Twelve times a year we close an oil-filled junction box that hangs under a vehicle's backbone, open side down. You design its lid.

The box's rim is 110 x 140 mm with 7 mm corners, and its cavity 82 x 112 with 10 mm corners, both centred on the datum. A flat rubber gasket lies between. Six M4 threads in the rim, at x = ±48 and y = -63, 0 and 63, are there for the lid.

The box is filled on the bench with the lid on and facing up, and no air may stay inside. Bought M5 plugs close the openings afterwards; their threads are 5 mm long and their heads 8 mm across. In service the oil is 0.3 bar above the sea outside, at any depth. Sea water reaches the whole outside.

Pressure hardly matters: 0.03 MPa on 82 x 112 mm is 275 N, or 46 N per screw. What the lid needs is stiffness, to press the gasket evenly where the screws are 96 mm apart, and thread for the plugs. A 6 mm plate of 6061 gives both, with room for the plugs' 5 mm threads.

Two M5 holes stand at opposite corners of the cavity, at (32, 46) and (-32, -46). Oil goes in by one while air leaves by the other, and with the lid up both are at the highest face. They lie just inside the cavity's rounded corners, so little air can hide behind them.

The outline follows the rim, and the screws pass through 4.5 mm holes. The lid is laser-cut, tapped in a jig and anodised.

The part in build123d (millimetres):

```python
"""Box lid. The box is filled on the bench, lid up, by one plug while the air leaves by the other."""

from build123d import *

BOX_SIZE = (110, 140, 50)
BOX_WALL = 14
LID_T = 6
LID_BLEEDS = [(32, 46), (-32, -46)]
BOTH = (1, -1)
LID_HOLES = [(s * (BOX_SIZE[0] - BOX_WALL) / 2, k * (BOX_SIZE[1] - BOX_WALL) / 2) for s in BOTH for k in (-1, 0, 1)]

with BuildPart() as lid:
    with BuildSketch():
        RectangleRounded(*BOX_SIZE[:2], 7)
        with Locations(*LID_HOLES):
            Circle(2.25, mode=Mode.SUBTRACT)
    extrude(amount=LID_T)
    with Locations(*LID_BLEEDS):
        Hole(2.5)

result = lid.part
```
